A blasting head swings 60° each way round a pipe on this fixed bearing track. Both drop over the 88.9 mm pipe, so both are open below. x runs along the pipe; angles count from the top of the horseshoe.

- Clamp plate at x 58: five M4 screws at radius 60 (±14, ±66, 40°), two 4 mm dowels there (−52, 27°).
- Gear sector on the face at x 40: four M4 screws at radius 54.8 (±68, ±82°), two 3 mm dowels (±45°).
- The head's acetal rings: bore radius 72.15, side faces at x 39.85 and 50.15. A tongue, radius 64.5 to 68.35, reaches back to x 47.45.
- The head's mouth is 102 mm wide and flares at 27° a side.
- Loads: 450 N along the pipe, 21 Nm starting torque. Dust. 40 a year.

With both parts open, the question is what keeps the head on. At full swing the two mouths leave only about 168° of shared outer rim. That is less than half a circle, so a plain disc could slip out sideways. I therefore give the rim a 3 mm lip that hooks behind the rings' tongue: it guides from inside where the outer face is missing.

The running faces keep 0.15 mm from the acetal: outside at radius 72, inside the lip at 68.5, and on both sides. At full swing about 700 mm² of the lip's face still carries the 450 N, 0.6 MPa.

It is milled from 6061-T6 and hard-anodised, for a light part with a hard face against dust. A hub of radius 64 joins the 7 mm flange to the clamp plate, and gives the screws depth. Dowels take the torque on both sides, so the screws only clamp.

The model, in CadQuery:

```python
"""Rail. The fixed half of the sweep bearing; its hooked rim keeps the rotor on although both are open below.

Z is x along the pipe; the top of the horseshoe, angle 0, lies at +X."""

from math import cos, radians, sin, tan
import cadquery as cq

MOUTH_HALF, MOUTH_FLARE = 51, 27
RAIL_PIN_ANGLES = (-52, 27)
GEAR_PIN_ANGLES = (-45, 45)
PIN_DEPTH = 6
RAIL_X = 40
RAIL_FLANGE = 7
RAIL_LIP = 3
RAIL_HUB_R = 64
RAIL_LIP_R = 68.5
RAIL_R = 72
RAIL_SCREW_R, RAIL_SCREW_ANGLES = 60, (-66, -14, 14, 40, 66)
GEAR_SCREW_R = 54.8
GEAR_SCREW_ANGLES = (-82, -68, 68, 82)
REAR_CLAMP_X = 58
RAIL_TAP = 10.5
TAP_PITCH = {3: 0.5, 4: 0.7, 5: 0.8, 6: 1, 10: 1.25, 20: 1.5}
LEAD_IN = 0.4


def polar(r, angle):
    return r * cos(radians(angle)), r * sin(radians(angle))


def tapped(places, d, length):
    """Blind threads, drilled three pitches deeper."""
    return places.cboreHole(d - TAP_PITCH[d], d, length, length + 3 * TAP_PITCH[d])


def seated(places, d, depth):
    """Blind reamed seats with a lead-in; each ends in a step, where the reamer stops short of the floor."""
    points = places.vals()
    body = places.hole(round(d - 0.2, 1), depth + 0.5)
    return body.newObject(points).cskHole(d, d + 2 * LEAD_IN, 90, depth)


def horseshoe(r0, r1, height):
    """A ring with the flared mouth that drops over the pipe."""
    flare = MOUTH_HALF + 100 * tan(radians(MOUTH_FLARE))
    plane = cq.Workplane("XY", origin=(0, 0, RAIL_X))
    mouth = (
        plane.polyline([(0, MOUTH_HALF), (-100, flare), (-100, -flare), (0, -MOUTH_HALF)])
        .close()
        .extrude(height)
    )
    return plane.circle(r1).circle(r0).extrude(height).cut(mouth)


def circle_places(body, plane, r, angles):
    return body.copyWorkplane(cq.Workplane(plane)).pushPoints([polar(r, a) for a in angles])


front = cq.Plane((0, 0, REAR_CLAMP_X), (1, 0, 0), (0, 0, 1))
back = cq.Plane((0, 0, RAIL_X), (1, 0, 0), (0, 0, -1))

part = (
    horseshoe(MOUTH_HALF, RAIL_R, RAIL_FLANGE)
    .union(horseshoe(MOUTH_HALF, RAIL_HUB_R, REAR_CLAMP_X - RAIL_X))
    .union(horseshoe(RAIL_LIP_R, RAIL_R, RAIL_FLANGE + RAIL_LIP))
)
part = tapped(circle_places(part, front, RAIL_SCREW_R, RAIL_SCREW_ANGLES), 4, RAIL_TAP)
part = circle_places(part, front, GEAR_SCREW_R, GEAR_SCREW_ANGLES).hole(4)
part = seated(circle_places(part, front, RAIL_SCREW_R, RAIL_PIN_ANGLES), 4, PIN_DEPTH)
part = seated(circle_places(part, back, GEAR_SCREW_R, GEAR_PIN_ANGLES), 3, PIN_DEPTH)

result = part
```
